This piece joins a turntable to its bearing and runs in a shaft seal on the way. Heights are from the top face of the bearing's inner ring.

- Bearing: bore 35 mm, inner ring face out to 65.9 mm, eight M4 threads on a 45 mm circle, 15 mm deep.
- Seal: for a 58 mm shaft, lip at 8 mm; it is in place before your part goes in from above.
- Turntable: 12 mm aluminium, underside at 15 mm, bore 25 mm. It can be drilled to suit.

The turntable brings down 520 N, and up to 26 N m of tilt when only one side is loaded. It turns slowly, in steps, and must run true to both bores. Spilt liquid may reach the seal. 150 a year.

Two bores have to share one axis, so this is a turned part: a 58 mm body, 15 mm high, with a spigot at each end. I use 6061 aluminium and anodise it, which gives the seal's lip a hard surface.

The spigots are 4 mm long and 0.03 mm under their bores, 34.97 mm below and 24.97 mm above. That centres the parts and still lets them go together by hand.

Eight 4.5 mm holes on the 45 mm circle run right through. One set of M4 screws then clamps turntable, hub and bearing ring together, and the hub needs no threads. The tilt adds at most 4 x 26 / (8 x 0.045) = 289 N to one screw, little for M4.

The body's lower edge has a 1 mm chamfer, because it is pushed down through the seal and a sharp edge would cut the lip.

The model, in FreeCAD:

```python
"""Hub."""

from math import cos, radians, sin
import FreeCAD as App
import Part
from FreeCAD import Vector

BASE_TOP = 119
PLATTER_T = 12
PLATTER_TOP = 146
PLATTER_Z = PLATTER_TOP - PLATTER_T
MAIN_BEARING = (35, 95, 15, 66, 8, 45, 4, 83)
HUB_D, HUB_PILOT, SPIGOT_H, SPIGOT_PLAY = 58, 25, 4, 0.03
HUB_H = PLATTER_Z - BASE_TOP
HUB_LEAD = 1
CHAMFER = 0.5
CLEAR = {2: 2.4, 3: 3.4, 4: 4.5, 5: 5.5}
Z = Vector(0, 0, 1)


def polar(r, angle):
    return r * cos(radians(angle)), r * sin(radians(angle))


def circle_of(d, count, start=0):
    return [polar(d / 2, start + k * 360 / count) for k in range(count)]


def drill(shape, points, d, depth, way=Z):
    """Holes into a face that looks toward way."""
    return shape.cut([Part.makeCylinder(d / 2, depth, p, way * -1) for p in points])


def at_z(points, z):
    return [Vector(x, y, z) for x, y in points]


def edges_at_z(shape, z):
    return [e for e in shape.Edges if abs(e.CenterOfMass.z - z) < 1e-4]


hub = Part.makeCylinder(HUB_D / 2, HUB_H)
hub = hub.makeChamfer(HUB_LEAD, edges_at_z(hub, 0))  # leads into the seal
pilot = Part.makeCylinder((HUB_PILOT - SPIGOT_PLAY) / 2, HUB_H + SPIGOT_H)
spigot = Part.makeCylinder((MAIN_BEARING[0] - SPIGOT_PLAY) / 2, SPIGOT_H, Vector(0, 0, -SPIGOT_H))
hub = hub.multiFuse([pilot, spigot]).removeSplitter()
ends = edges_at_z(hub, -SPIGOT_H) + edges_at_z(hub, HUB_H + SPIGOT_H)
hub = hub.makeChamfer(CHAMFER, ends)
hub = drill(hub, at_z(circle_of(MAIN_BEARING[5], MAIN_BEARING[4]), HUB_H), CLEAR[4], HUB_H)

result = hub
Part.show(result)
```
